The rear cross frame of a spraying drone holds the power board and is open toward the tail. It needs a removable cover against rain and spray. Datum: middle of the frame's front wall; x sideways, y toward the tail, z up, in mm.

- The frame is 78 deep, with its top at z = 38 and its floor at z = -41, which falls to z = -42.4 at the open end. Its top has M4 threads at (±88, 55).
- The frame's ends lie at x = ±190 to ±198, and its opening reaches x = ±186 at the top and ±190 at the bottom. Hinge brackets stand outside the ends, below z = 46, and reach back to y = 99.
- Two aerials stand at (±152, 62). Each has a 26 stem up to z = 74 and a 36 head from z = 78. They stay in place when the cover comes off.
- The battery's plug housing comes down from above, 106 wide and reaching y = 45, with a ledge for the latch, 32 wide, that reaches y = 50. Behind it a thumb latch, 24 wide, swings out to y = 79.
- Cables need some room behind the frame.
- Sun, chemicals and daily washing.
- 30,000 a year.

This is a thin weather shell with no load, so it is a 2 mm ASA moulding, chosen for sunlight. It is drawn upward, and its walls lean for draft.

The inside of the rear wall lies 8 to 11 mm behind the frame, which leaves the cables room, and reaches down to z = -42, past the lower edge of the frame's opening at z = -38. The roof is at z = 68. The sides are cut away around the hinge brackets. This cut ends at y = 79, just behind the frame. If it ran on through the rear wall, the wall would stop at x = ±176 below z = 47, and a strip of the frame's opening 10 to 14 mm wide would stay bare to rain and spray on each side. Instead the rear wall runs out to x = ±186 at the top and ±190 at the bottom, and still clears the brackets by almost 3 mm as the cover lifts off.

Each aerial gets a round pedestal that rises to z = 82, with a 37 mm hole at its top. It fits closely round the 36 mm head, yet the whole cover still lifts off over it.

The opening for the battery is 114 mm wide as far as y = 51. It narrows to 32 mm for the latch and ends at y = 81, just past the latch's swing.

At the two screws, wells run down from the roof to the frame's top. The cover rests there on the metal, and short M4 x 6 screws are enough.

CAD program (build123d, mm):

```python
"""Tail cover. Its origin is the brief's datum, but y points toward the nose: the tail lies at -y."""

import math
from functools import cache
from build123d import *

FRONT, REAR = 0, 1
SIDES = (1, -1)
DRAFT = 1.5
CLEARANCE = {3: 3.4, 4: 4.5, 5: 5.5, 6: 6.6}
FRAME_PITCH, WEB_Y, FRAME_Z = 11, (-316, 172), 480
FRAME_DEPTH = 78
FRAME_TOP = 38
FRAME_BOTTOM = 41
SHELL_WALL = 2
SHELL_R = 5
AERIAL_AT = (152, -62)
TAIL_SCREW = (88, -55)
TAIL_TOP = 68
XY = Location()


def sin(angle):
    return math.sin(math.radians(angle))


def cos(angle):
    return math.cos(math.radians(angle))


def tan(angle):
    return math.tan(math.radians(angle))


def at(place, x=0, y=0, z=0):
    """A point of a place."""
    return (place * Pos(x, y, z)).position


def spots(points, z=0, on=XY):
    return [on * Pos(x, y, z) for x, y in points]


def each(places, inner):
    return [a * b for a in places for b in inner]


def within(place, places):
    return [place.inverse() * p for p in places]


def oblong(x0, x1, y0, y1, r=0):
    return [(x0, y0, r), (x1, y0, r), (x1, y1, r), (x0, y1, r)]


def symmetric(points):
    """An outline from its half at +x."""
    return [*points, *((-p[0], *p[1:]) for p in reversed(points))]


def corner(before, point, after, r):
    """Start, middle and end of the arc that rounds a corner."""
    if not r:
        return [point]
    a, b = (before - point).normalized(), (after - point).normalized()
    half = a.get_angle(b) / 2
    return [point + a * (r / tan(half)), point + (a + b).normalized() * (r / sin(half) - r), point + b * (r / tan(half))]


def trace(points, z=0, closed=True):
    """Lines through (x, y) or (x, y, corner radius)."""
    v = [Vector(p[0], p[1], z) for p in points]
    turns = [corner(v[k - 1], v[k], v[(k + 1) % len(v)], (*p, 0)[2]) for k, p in enumerate(points)]
    edges = []
    for turn, following in zip(turns, turns[1:] + turns[:closed]):
        if len(turn) == 3:
            edges.append(Edge.make_three_point_arc(*turn))
        if (following[0] - turn[-1]).length > 1e-6:
            edges.append(Edge.make_line(turn[-1], following[0]))
    return Wire(edges)


def sketch(points, z=0, on=XY):
    return on * Face(trace(points, z))


def inset(points, by):
    """An outline moved inward."""
    v = [Vector(p[0], p[1]) for p in points]
    sense = math.copysign(1, sum(v[k - 1].cross(v[k]).Z for k in range(len(v))))
    moved = []
    for k, p in enumerate(points):
        a, b = (v[k] - v[k - 1]).normalized(), (v[(k + 1) % len(v)] - v[k]).normalized()
        q = v[k] + Vector(0, 0, sense).cross(a + b) * (by / (1 + a.dot(b)))
        r = (*p, 0)[2]
        moved.append((q.X, q.Y, r and max(r - by * sense * math.copysign(1, a.cross(b).Z), 0.3)))
    return moved


def prism(points, z0, z1, draft=0):
    """An outline drawn from z0 to z1, narrowing by its draft."""
    if not draft:
        return Solid.extrude(sketch(points, z0), (0, 0, z1 - z0))
    return Solid.make_loft([trace(points, z0), trace(inset(points, abs(z1 - z0) * tan(draft)), z1)], ruled=True)


def rod(d, z0, z1, draft=0):
    """A circle drawn from z0 to z1, narrowing by its draft."""
    base, length = Plane((0, 0, z0), x_dir=(1, 0, 0), z_dir=(0, 0, z1 - z0)), abs(z1 - z0)
    return Solid.make_cone(d / 2, d / 2 - length * tan(draft), length, base) if draft else Solid.make_cylinder(d / 2, length, base)


def join(solid, on=XY, mode=Mode.ADD):
    """Adds a solid to the piece being built, at one place or a pattern of places."""
    add([place * solid for place in (on if isinstance(on, list) else [on])], mode=mode)


def cut(solid, on=XY):
    join(solid, on, Mode.SUBTRACT)


def pocket(points, z0, z1, draft=0, on=XY):
    cut(prism(points, z0, z1, draft), on)


def bore(d, z0, z1, draft=0, on=XY):
    cut(rod(d, z0, z1, draft), on)


def keep(x0, x1, y0, y1, z0, z1):
    add(prism(oblong(x0, x1, y0, y1), z0, z1), mode=Mode.INTERSECT)


def facet(point, bearing, lean):
    """A face through a point. It looks toward the bearing (0 is +x, -90 the tail), and upward by its lean."""
    return Vector(point), Vector(cos(lean) * cos(bearing), cos(lean) * sin(bearing), sin(lean))


def across(v):
    return Vector(-v.X, v.Y, v.Z)


def both(*facets):
    return [*facets, *((across(p), across(n)) for p, n in facets)]


def faceted(facets, r=0, depth=0):
    """The body inside some facets with its edges rounded by r, or what lies deeper in it than depth."""
    body = Solid.make_box(2000, 2000, 2000, Plane((-1000, -1000, -1000)))
    for point, normal in facets:
        body = body.split(Plane(point - normal * (r or depth), z_dir=normal), keep=Keep.BOTTOM)
    return body.offset_3d([], r - depth) if r else body


def well(depth, floor=2, d=8, height=70):
    """A screw well in a shell, grown by depth; its underside lies on z = 0."""
    return rod(d + 2 * depth, floor - depth, height, -DRAFT)


BEAM_LENGTH = (WEB_Y[REAR] - WEB_Y[FRONT]) / cos(FRAME_PITCH)
SLOPE = Pos(0, WEB_Y[FRONT], FRAME_Z) * Rot(FRAME_PITCH, 0, 0)
FRAMES = [Pos(SLOPE.position), Pos(at(SLOPE, y=BEAM_LENGTH)) * Rot(0, 0, 180)]
AERIALS = [FRAMES[REAR] * Pos(s * AERIAL_AT[0], AERIAL_AT[1], FRAME_TOP) for s in SIDES]
TAIL_SEATS = [FRAMES[REAR] * Pos(s * TAIL_SCREW[0], TAIL_SCREW[1], FRAME_TOP + SHELL_WALL) for s in SIDES]


@cache
def tail_form(depth):
    """Over the rear frame, in its coordinates: a cowl with a pedestal round each aerial."""
    cowl = [facet((0, 3.5, 45), 90, 2), facet((0, -FRAME_DEPTH - 10, 45), -90, 2), facet((0, 0, TAIL_TOP), 0, 90), facet((0, 0, -60), 0, -90),
            *both(facet((186, 0, 45), 0, 3), facet((186, 0, 52), 0, 40))]
    with BuildPart() as form:
        add(faceted(cowl, SHELL_R, depth))
        join(rod(48 - 2 * depth, 50, TAIL_TOP + 14 - depth, 5), spots([(s * AERIAL_AT[0], AERIAL_AT[1]) for s in SIDES]))
        cut(well(depth), spots([(s * TAIL_SCREW[0], TAIL_SCREW[1]) for s in SIDES], FRAME_TOP))
    return form.part


def tail_notches():
    """Room for the frame and its hinge brackets. It ends just behind the frame, so that the rear wall keeps its full width."""
    return [prism(oblong(-250, 250, -6, 20), -60, FRAME_TOP + 1), *(prism(oblong(s * 176, s * 251, -FRAME_DEPTH - 1, 21), -61, FRAME_TOP + 9) for s in SIDES)]


with BuildPart() as cover:
    add(tail_form(0))
    cut(tail_form(SHELL_WALL))
    keep(-250, 250, -200, 50, -FRAME_BOTTOM - 1, 200)
    add(tail_notches(), mode=Mode.SUBTRACT)
    pocket(symmetric([(16, -81, 3), (16, -51, 3), (57, -51, 5), (57, 20)]), 0, 100)  # the battery's plug and latch pass here
    bore(37, 60, 100, on=within(FRAMES[REAR], each(AERIALS, [Pos(0, 0, -FRAME_TOP)])))
    bore(CLEARANCE[4], 1, -3, on=within(FRAMES[REAR], TAIL_SEATS))

result = cover.part
```
